Your piece carries a clamp's pad and finger out to the side of its slide. Datum: the drive rod's axis at the steel cross plate's front face.

- Cross plate, behind: from 30 mm inboard to 65 mm outboard, 17 mm up and down; M8 threads 19 mm inboard and 27 mm outboard.
- Pad holder, behind: an aluminium block 65.5 x 52 mm, to be welded on. Upper inboard corner 68.5 mm outboard, 7.5 mm up; outboard end tilted up 9°. Its two M5 screws go in from the front, 107 mm outboard, 2.5 mm up, and 93 mm outboard, 30 mm down.
- Finger bar, in front: 86 to 173 mm outboard, 22 mm down to 8 mm up; M10 bolts 97 and 132 mm outboard, 7 mm down.

Your piece and the bar must come back to the same height after service. The finger is pushed forward with up to 739 N, 166 mm outboard. 24 a year.

The push bends the piece away from the cross plate. A 17 mm plate of 6061-T6 is enough: at the outboard M8 hole, the weakest section, 739 N x 139 mm over about 1,450 mm³ gives 71 MPa. Just past the cross plate a rib thickens it to 27 mm for 19 mm, which makes that stretch four times as stiff.

Height comes from 10 mm dowels pressed 12 mm deep. Two rest on the cross plate's top edge, in lugs that rise to 32 mm to hold them. Two more lie on the finger bar's top edge, so the plate goes up to 20 mm there. The bolts place it sideways.

The lower edge drops to 48 mm, about 4 mm below the holder's lowest corner, to leave a land for the weld. Two 10 mm holes let the pad's screw heads through. The M10 threads use the full 17 mm. It is milled, and its seats and dowel holes are finished after welding.

The model, in CadQuery:

```python
"""Carrier. The dowels in its two lugs lie on the cross plate; a rib stiffens it where it leaves that plate."""

import math
import cadquery as cq

AXIS_Z = 48  # slide axis above the lowest edge of the head
CLEAR = {5: 5.5, 6: 6.6, 8: 9, 10: 11}  # ISO 273, medium
LEAD_IN = 0.5
DRILL_POINT = 140
REAM_STOCK = 0.2
PRESS = {6: 0.02, 10: 0.03}
PIN_D = 10
CROSS_H = 34
CARRIER_T, CARRIER_NEAR, CARRIER_TOP = 17, -146, 20
CARRIER_STEP_Y, CARRIER_STEP_Z = -66, 14
CARRIER_RIB_T, CARRIER_RIB_NEAR = 10, -85
CARRIER_HEEL_Y, CARRIER_WAIST_Y = -68, -46
LUG_YS, LUG_W, LUG_TOP, LUG_R = (-27, 19), 22, 32, 5.5
BAR_Z = -7
BAR_H = 30
BAR_PIN_YS, BAR_BOLT_YS = (-93, -130), (-97, -132)
HOLDER_AT, HOLDER_TURN = (-78, -72, 8), -9  # the pad seat's upper inboard corner on the holder, and its turn about X; the -78 has another origin, and only Y and Z are used here
LEDGE_T = 9.5
PAD_FIXINGS = ((0, -34, -11), (LEDGE_T, -15, -41))  # one in the seat and one in the ledge, on a diagonal
PAD_SCREW_WAY = 10


def reamed(d, depth):
    """A cutter for a reamed hole from the plane x = 0 towards -X, with a lead-in and the drill's point."""
    pilot = round(d - REAM_STOCK, 1)
    pilot_depth = depth + 0.7
    point = pilot / 2 / math.tan(math.radians(DRILL_POINT / 2))
    return (
        cq.Workplane("XY")
        .polyline([(0, 0), (0, d / 2 + LEAD_IN), (-LEAD_IN, d / 2), (-depth, d / 2),
                   (-depth, pilot / 2), (-pilot_depth, pilot / 2), (-pilot_depth - point, 0)])
        .close()
        .revolve(360, (0, 0, 0), (1, 0, 0))
    )


LUG_EDGES = [y + side * LUG_W / 2 for y in LUG_YS for side in (-1, 1)]
# corners (y, z) or (y, z, radius)
CARRIER = [(CARRIER_NEAR, -AXIS_Z), (CARRIER_HEEL_Y, -AXIS_Z), (CARRIER_WAIST_Y, -CROSS_H / 2, 10), (LUG_EDGES[3], -CROSS_H / 2),
           (LUG_EDGES[3], LUG_TOP), (LUG_EDGES[2], LUG_TOP), (LUG_EDGES[2], CARRIER_STEP_Z, LUG_R), (LUG_EDGES[1], CARRIER_STEP_Z, LUG_R),
           (LUG_EDGES[1], LUG_TOP), (LUG_EDGES[0], LUG_TOP), (LUG_EDGES[0], CARRIER_STEP_Z, LUG_R), (CARRIER_STEP_Y, CARRIER_STEP_Z, LUG_R),
           (CARRIER_STEP_Y, CARRIER_TOP), (CARRIER_NEAR, CARRIER_TOP)]
HEAD_PIN_IN = 12
HOLDER_PLACE = cq.Location(HOLDER_AT, (HOLDER_TURN, 0, 0))
PAD_SCREW_PLACES = [(HOLDER_PLACE * cq.Location(at)).toTuple()[0][1:] for at in PAD_FIXINGS]

# plate and rib
full_t = CARRIER_T + CARRIER_RIB_T
carrier = cq.Workplane("YZ").polyline([c[:2] for c in CARRIER]).close().extrude(-full_t)
for y, z, radius in (c for c in CARRIER if len(c) == 3):
    carrier = carrier.edges(cq.selectors.NearestToPointSelector((-full_t / 2, y, z))).fillet(radius)
beside_rib = cq.Workplane("XY").box(CARRIER_T, -CARRIER_NEAR, 4 * AXIS_Z, centered=(False, False, True))
for y in (CARRIER_STEP_Y, CARRIER_RIB_NEAR + CARRIER_NEAR):
    carrier = carrier.cut(beside_rib.translate((-2 * CARRIER_T, y, 0)))

# bolt holes, threads and ways for the pad screws
for d, places in (
    (CLEAR[8], [(y, 0) for y in LUG_YS]),
    (10, [(y, BAR_Z) for y in BAR_BOLT_YS]),
    (PAD_SCREW_WAY, PAD_SCREW_PLACES),
):
    carrier = carrier.copyWorkplane(cq.Workplane("YZ")).pushPoints(places).hole(d)

# dowel holes: the lugs' from the rear, the bar's from the front
lug_pin = reamed(PIN_D - PRESS[PIN_D], HEAD_PIN_IN)
bar_pin = lug_pin.mirror("YZ").translate((-CARRIER_T, 0, 0))
for y in LUG_YS:
    carrier = carrier.cut(lug_pin.translate((0, y, CROSS_H / 2 + PIN_D / 2)))
for y in BAR_PIN_YS:
    carrier = carrier.cut(bar_pin.translate((0, y, BAR_Z + BAR_H / 2 + PIN_D / 2)))

result = carrier
```
